- Job: drive a combat robot's weapon belt from a brushless motor, at about 30,000 rpm and 0.13 N m.
- Datum: motor face, outward positive.
- Shaft: 3.175 mm in diameter, 15.5 mm long, with a flat 0.3 mm deep over its last 8 mm.
- Belt: S3M, 4 mm wide, running from 6 to 10 mm. The driven pulley has 30 teeth and must turn at half the motor's speed.
- The motor's bracket ends at 3 mm; a fixed side wall begins at 19.3 mm.
- The belt must not work its way off toward the side wall. The pulley is pushed onto the shaft with the belt already looped round it.
- It must come off again with hand tools.
- Shocks from the weapon travel back through the belt.
- Quantity: 200 a year.

Half speed at 30 driven teeth gives 15 teeth here, 13.6 mm across. I turn the pulley from 6061-T6 and mill the teeth, since 200 a year don't justify tooling.

The toothed part is 7 mm long for a 4 mm belt. A hub 16 mm across and 5 mm long sits on its outer end. Placed there, it does two jobs. Its shoulder stands slightly above the belt's back, which lies at 7.6 mm radius, and so stops the belt from walking toward the side wall. It also puts the M3 set screw over the shaft's flat, which a hub beside the motor would miss.

At 0.13 N m the force at the shaft's surface is about 0.13 / 0.0016 = 81 N, which one set screw on a flat can hold. A 6 mm screw ends inside the hub's 8 mm radius, so nothing sticks out at speed.

The model, in CadQuery:

```python
"""Motor pulley. Teeth above z = 0, hub below, set screw along +x.

On the shaft, z = 0 lies 11 mm out from the motor's face, and z points back toward the motor.
"""

import math
import cadquery as cq

BAR_EDGE = 0.3
LEAD_IN = 0.4
BELT_PITCH = 3
BELT_LAND = 0.38
SMALL_TEETH = 15
GROOVE_R, GROOVE_DEPTH, GROOVE_TIP = 1, 1.2, 0.3
PULLEY_W = 7
SMALL_HUB_D, SMALL_HUB_L = 16, 5
MOTOR_SHAFT = 3.175
SET_SCREW_D = 3


def pulley_radius(teeth):
    return teeth * BELT_PITCH / (2 * math.pi) - BELT_LAND


def toothed(teeth, width):
    """S3M pulley with its first groove on +x."""
    grooves = (
        cq.Workplane("XY")
        .polarArray(pulley_radius(teeth) - GROOVE_DEPTH + GROOVE_R, 0, 360, teeth)
        .circle(GROOVE_R)
        .extrude(width)
    )
    return (
        cq.Workplane("XY")
        .circle(pulley_radius(teeth))
        .extrude(width)
        .cut(grooves)
        .edges("|Z")
        .fillet(GROOVE_TIP)
    )


hub = (
    cq.Workplane("XY")
    .circle(SMALL_HUB_D / 2)
    .extrude(-SMALL_HUB_L)
    .faces("<Z")
    .edges()
    .chamfer(LEAD_IN)
)
set_screw = (
    cq.Workplane("YZ", origin=(0, 0, -SMALL_HUB_L / 2))
    .circle(SET_SCREW_D / 2)
    .extrude(SMALL_HUB_D)
)

pulley = (
    hub.union(toothed(SMALL_TEETH, PULLEY_W))
    .faces(">Z")
    .workplane(origin=(0, 0, PULLEY_W))
    .cskHole(MOTOR_SHAFT, MOTOR_SHAFT + 2 * BAR_EDGE, 90)  # for a 1/8 in shaft
    .cut(set_screw)
)

result = pulley
```
